- Ties together the tops of the two front legs of an exercise cycle and holds the end of its brake cable.
- The legs are 30 mm square tubes with inner faces 82 mm apart; the bridge is welded between them, level with their tops.
- Midway between the legs, on their centre line, a 6 mm cable guide tube passes down through the bridge and is welded to it. From 7 mm below the top it turns 36 degrees forward.
- The cable pulls on the guide with 125 N, along its lower end.
- The legs must not rack when a rider pulls one handlebar grip with 250 N.
- Free room below: 50 mm.
- Needed: 20,000 a year.

This is a short tie with one hole, so I blank and pierce it from 2.5 mm S235 sheet and bend it once on the brake. It spans the 82 mm gap and is as deep as the legs, 30 mm.

A flat strip would meet each leg along a single line and could hinge there. A flange turned down 23 mm gives each weld a second line at right angles to the first, and makes the strip an angle section.

The flange has to be at the rear. At the front, the guide tube's upper edge would reach the flange only 19 mm below the top and run into it. The inside bend radius is 2 mm.

The 6.2 mm hole locates the guide for welding. The cable's 125 N is small for this section: even the flat sheet alone would see only about 100 MPa.

The part in CadQuery (millimetres):

```python
"""Fork bridge."""

import cadquery as cq

PLATE_T = 2.5
LEG_TUBE = (30, 2)
LEG_Y, LEG_HALF = 56, LEG_TUBE[0] / 2
BRIDGE_DROP, BRIDGE_BEND, BRIDGE_HOLE, BRIDGE_SPAN = 23, 2, 6.2, 2 * (LEG_Y - LEG_HALF)

result = (
    cq.Workplane("XZ")
    .polyline([(LEG_HALF, 0), (-LEG_HALF, 0), (-LEG_HALF, -BRIDGE_DROP), (PLATE_T - LEG_HALF, -BRIDGE_DROP),
               (PLATE_T - LEG_HALF, -PLATE_T), (LEG_HALF, -PLATE_T)])
    .close()
    .extrude(BRIDGE_SPAN / 2, both=True)
    .edges("|Y")
    .edges(cq.selectors.NearestToPointSelector((-LEG_HALF, 0, 0)))
    .fillet(BRIDGE_BEND + PLATE_T)
    .edges("|Y")
    .edges(cq.selectors.NearestToPointSelector((PLATE_T - LEG_HALF, 0, -PLATE_T)))
    .fillet(BRIDGE_BEND)
    .faces(">Z")
    .workplane(origin=(0, 0, 0))
    .hole(BRIDGE_HOLE)
)
```
